An animatronic bust ends at a 76 mm white ball at its left shoulder, with no arm. Close off the ball's outer side with a dark cap that looks finished today and offers five 2.9 × 6.5 mm tapping screws for a light dummy arm later. The arm's flange will be drilled to suit your pattern.

The ball has a flat 32 mm from its centre, about 41 mm across. Four bosses behind it take 2.9 mm tapping screws, up to 10 mm deep. From the ball's axis they lie at (−11, 7), (−7, −11), (11, −7) and (7, 11) mm, rearward and up. The cap may stand out 20 mm from the flat and be 90 mm across. It moves with the ball. No arm load is defined yet. Yearly need: 3.

The cap is a slice of a 50 mm radius sphere, flatter than the ball, so it spreads beyond the 41 mm flat to about 77 mm across. That matches the ball's own width and gives the arm screws room outside the four fixing screws. It is 13 mm thick and ends in a flat face.

Sintered black nylon suits three a year. It needs no paint and takes tapping screws directly.

The fixing screws are 2.9 × 19 mm. Their heads sink 2 mm into the outer flat, 11 mm of cap lies under them, and 8 mm is left for the ball's bosses.

The five arm screws stand square to the curved face, each on a small 6 mm spot face with a 2.4 mm pilot 7 mm deep. They wait in place, so the holes don't look empty. Two of them stand at (−17, −23) and (−22, 18) mm, which leaves over 1.7 mm behind each pilot. Only 2 mm further out each way, at (−19, −25) and (−24, 20) mm, the first pilot would break through the back by 0.07 mm, and the second would leave a skin of only 0.04 mm. The thinnest skin behind any of the five is 1.4 mm. A 16 mm recess, 10 mm deep, is left in the back. What weight these screws can carry must be checked once an arm exists.

The part in FreeCAD (millimetres):

```python
"""Ball cap."""

import math
import FreeCAD as App
import Part
from FreeCAD import Vector

BALL_CUT = 32
CAP_R = 50
CAP_END = 45
CAP_SCREWS = [(-11, 7), (-7, -11), (11, -7), (7, 11)]
ARM_SCREWS = [(-22, 18), (-13, 22), (-25, -6), (-17, -23), (-8, -28)]  # y, z; they wait in the cap for an arm; further out, their pilots would reach its back
X = Vector(1, 0, 0)
CLEAR = {2.2: 2.5, 2.5: 2.8, 2.9: 3.2, 3: 3.4, 4: 4.5, 5: 5.5, 6: 6.6}
PILOT = {2.2: 1.8, 2.9: 2.4, 3.9: 3.2}  # for thread-forming screws


def rounds(points, along, d, length):
    """Bosses or holes that start at the points."""
    return [Part.makeCylinder(d / 2, length, Vector(*p), along) for p in points]


def ball_zone(radius, start, end):
    """The part of a ball between two planes across x; its origin is the ball's centre."""
    low, high = [math.degrees(math.asin(x / radius)) for x in (start, end)]
    return Part.makeSphere(radius, Vector(0, 0, 0), X, low, high, 360)


def arm_screw_normals():
    return [Vector(math.sqrt(CAP_R ** 2 - y * y - z * z), y, z) / CAP_R for y, z in ARM_SCREWS]


cap = ball_zone(CAP_R, BALL_CUT, CAP_END)
holes = rounds([(BALL_CUT, 0, 0)], X, 16, CAP_END - BALL_CUT - 3)
holes += rounds([(CAP_END, y, z) for y, z in CAP_SCREWS], -X, CLEAR[2.9], 20)
holes += rounds([(CAP_END, y, z) for y, z in CAP_SCREWS], -X, 6, 2)
for n in arm_screw_normals():
    place = n * (CAP_R - 1)
    holes += rounds([place], n, 6, 2)
    holes += rounds([place], -n, PILOT[2.9], 7)
for hole in holes:
    cap = cap.cut(hole)

result = cap.removeSplitter()
Part.show(result)
```
